- The right-hand arm of the fork under a lifting platform; it sticks out forward from a cross beam.
- Datum: where its centre line meets the beam's, at the beam's right end. Distances forward.
- Beam: mild steel tube, 30 mm wide, 50 mm high, 2.5 mm wall, at a right angle, tops level.
- Platform: flat steel sheet lying on top. Two M6 studs, 12 mm long, point down from it on the tine's centre line at 70 and 340 mm. The nuts are tightened from below.
- The platform's folded front lip is 433 mm ahead.
- Worst load: 1.24 kN, centred 210 mm ahead, when 150 kg stands 100 mm off-centre.
- At its lowest, the platform's underside is 127.5 mm above the floor.
- 800 a year, for indoor use.

The beam's own tube, 30 × 50 × 2.5 mm in S235, continues round the corner. The two meet in a 45-degree mitre, so the weld runs round a full closed section. The tine is 385 mm long on its centre line; its front end is cut square and stops behind the platform's lip.

At the root, 1.24 kN × 210 mm = 260 N m gives about 58 MPa. The studs pass through 7 mm holes in the top wall, and the nuts sit inside the tube, against that wall. To reach them, the bottom wall has 18 mm holes that admit a socket.

The holes weaken the section at 70 mm. The front stud carries about half the load 270 mm further out, so the stress there is about 62 MPa. The tube is sawn, drilled, welded in a jig and powder coated.

CAD program (CadQuery, mm):

```python
"""Right tine."""

import cadquery as cq

WALL = 2.5
TINE_W = 30
TINE_H = 50
TINE_L = 385
TINE_STUDS = (70, 340)


def box_tube(w, h, length):
    """Rectangular tube along x, w along y."""
    start = cq.Workplane("YZ", origin=(-w, 0, 0))
    outer = start.rect(w, h).extrude(length + w).edges("|X").fillet(2 * WALL)
    inner = (
        start.rect(w - 2 * WALL, h - 2 * WALL)
        .extrude(length + w)
        .edges("|X")
        .fillet(WALL)
    )
    return outer.cut(inner)


side = -1

tube = box_tube(TINE_W, TINE_H, TINE_L)

# 45 degree mitre through the origin
mitre = (
    cq.Workplane("XY")
    .polyline([
        (-TINE_W, side * TINE_W),
        (TINE_W, -side * TINE_W),
        (-TINE_W, -side * TINE_W),
    ])
    .close()
    .extrude(TINE_H, both=True)
)

studs = [(x, 0) for x in TINE_STUDS]
stud_holes = cq.Workplane("XY").pushPoints(studs).circle(7 / 2).extrude(TINE_H, both=True)
socket_holes = (
    cq.Workplane("XY", origin=(0, 0, -TINE_H / 2))
    .pushPoints(studs)
    .circle(18 / 2)
    .extrude(WALL)
)  # room for a socket

result = tube.cut(mitre).cut(stud_holes).cut(socket_holes)
```
